A camera on a robot stands beside two slim posts. Their free ends need tying together, and the same piece should keep knocks off the camera's release button.

Take the first post's axis as origin, x towards the camera:
- Posts: 9.5 mm across, at (0, 0) and (0, 30), with M4 threads in their ends.
- Release button: 13 mm across, centred at (24, 3), 6 mm below the post ends.
- The viewfinder hump rises past the post ends from x = 50 onward; keep clear of it.
- Load: a bump by hand.
- It moves with the camera, so keep it light; no glare towards the lens.
- 200 a year.

A flat plate does both jobs. It bolts to the post ends and reaches out over the button, 6 mm above it. I laser cut it from 3.04 mm 6061 and anodise it black; at 50 × 44 mm it weighs about 18 g.

The holes are 4.5 mm and lie 7 mm from the edges, so the plate covers the full post ends. From there it runs to x = 43. That passes the button's far edge at 30.5 with room to spare, and stays 7 mm short of the viewfinder hump. Across, it spans −7 to 37, which covers the button's −3.5 to 9.5. Corners are rounded to 4 mm and the edges tumbled, because hands and cables pass here.

The model, in FreeCAD:

```python
"""Cage bar. The origin lies on the axis of the robot's tool flange, so the first post is at (-69, -4); x and y run as in the brief, and z = 0 is the underside, on the post ends."""

import FreeCAD as App
import Part
from FreeCAD import Vector

CLEAR = {3: 3.4, 4: 4.5, 5: 5.5, 6: 6.6, 8: 9, 10: 11}
POSTS = [(-69, -4), (-69, 26)]
CAGE_BAR, CAGE_BAR_AT, CAGE_BAR_T = (50, 44), (-51, 11), 3.04

w, h = CAGE_BAR
x, y = CAGE_BAR_AT
piece = Part.makeBox(w, h, CAGE_BAR_T, Vector(x - w / 2, y - h / 2, 0))
corners = [e for e in piece.Edges if e.BoundBox.ZLength > CAGE_BAR_T / 2]
piece = piece.makeFillet(4, corners)

holes = [Part.makeCylinder(CLEAR[4] / 2, CAGE_BAR_T + 2, Vector(px, py, -1)) for px, py in POSTS]

result = piece.cut(holes)
Part.show(result)
```
